- Connects the head of a prosthetic knee to the rod of its air damper.
- Datum: upper pin; x rearward, z up, knee straight.
- Upper pin: 6 mm, in a bush 8 outside and 6 long. Lower pin: 5 mm, in a bush 7 outside and 5 long, at (-26, -62).
- It works in a gap 7 mm wide, and the rod's fork is 5.2 mm wide.
- Two 10 mm pins cross that gap, at (-4, -11) and (-13, -49). Seen from the link, the first swings forward, away, as the knee bends, and the second climbs behind the link to (1, -27). At heel strike the second comes 6 mm forward and 2 up. Neither may be touched.
- As the knee bends, the link sinks into the rod's bore, 28.5 mm wide. A bridge across the gap lies ahead of the link, its lower rear edge at (-21, -29) with the knee straight.
- Pull of up to 1.3 kN in a fast extension, near the straight knee; lighter push otherwise.
- 200 a year, in sweat and dust.

A straight bar between the pins would run into both cross pins, so the link winds: behind the upper one and ahead of the lower one. The hollow at the lower pin is deep enough for its forward movement at heel strike. A second hollow, under the upper bend, clears the same pin by 1.4 mm when the knee is fully bent.

The detour costs strength. Behind the upper pin the section is about 5.5 mm deep and lies 8.3 mm off the line of pull. 1.3 kN then gives 11 N·m, which would be 430 MPa in a straight bar. The bend is tight, with a radius of 5.9 mm inside, and raises that by 27% in its hollow; with the direct pull it comes to roughly 590 MPa. Aluminium 7075-T6 yields at about 500, so it is 42CrMo4, quenched and tempered to a yield of 900 MPa, milled from plate and nickelled against sweat.

It is 5 mm thick: 1 mm free on each side in the gap, and 0.1 in the rod's fork, which keeps it upright. The eyes have a radius of 5.5, which leaves 1.5 mm round the larger bush and 2 round the smaller. Both holes are reamed, with a 0.3 mm lead for pressing.

The part in CadQuery (millimetres):

```python
"""Piston link, in the knee's coordinates: the brief's datum, the upper pin, lies at x 26, z -3."""

import math
import cadquery as cq


def step(point, angle, along, across=0):
    """A place in the side view, so far along a direction and so far to the left of it."""
    c, s = math.cos(math.radians(angle)), math.sin(math.radians(angle))
    return point[0] + along * c - across * s, point[1] + along * s + across * c


def bearing(p, q):
    return math.degrees(math.atan2(q[1] - p[1], q[0] - p[0]))


B = (22, -14)
F, G = (26, -3), (0, -65)  # pins of the piston link: a lever of 25 with the knee straight, and three quarters of the stroke in a walking swing
HEAD_BUSH = (6, 8, 6)
ROD_BUSH = (5, 7, 5)
PISTON_LINK_T = 5  # thickness; the link winds ahead of the lower cross pin and behind the upper one, B
PISTON_LINK_SIDE = [(*G, 5.5), (6.5, -49.5, -6), (8.5, -36.5, 6), (23, -30.5, -5.8), (24, -13.5, 10.5), (*F, 5.5), (*B, -5.9), (21, -26, 6.1), (-2, -26, -12.5), (3, -50, 10)]
LEAD = 0.3  # width of the 45 degree lead-in


def belt(wheels):
    """An outline in the side view that runs anticlockwise round circles (u, v, radius); a negative radius is a hollow."""
    runs = [bearing(p, q) - math.degrees(math.asin((q[2] - p[2]) / math.dist(p[:2], q[:2]))) for p, q in zip(wheels, wheels[1:] + wheels[:1])]
    outline = cq.Workplane("XZ")
    for k, p in enumerate(wheels):
        come = runs[k - 1]
        turn = (runs[k] - come) % 360 if p[2] > 0 else -((come - runs[k]) % 360)
        start, middle, end = (step(p, come + turn * t, 0, -p[2]) for t in (0, 0.5, 1))
        outline = outline.lineTo(*start) if k else outline.moveTo(*start)
        outline = outline.threePointArc(middle, end)
    return outline.close()


link = belt(PISTON_LINK_SIDE).extrude(PISTON_LINK_T / 2, both=True)

result = (
    link.copyWorkplane(cq.Workplane("XZ", origin=(0, -PISTON_LINK_T / 2, 0)))
    .pushPoints([F])
    .cskHole(HEAD_BUSH[1], HEAD_BUSH[1] + 2 * LEAD, 90)
    .pushPoints([G])
    .cskHole(ROD_BUSH[1], ROD_BUSH[1] + 2 * LEAD, 90)
)
```
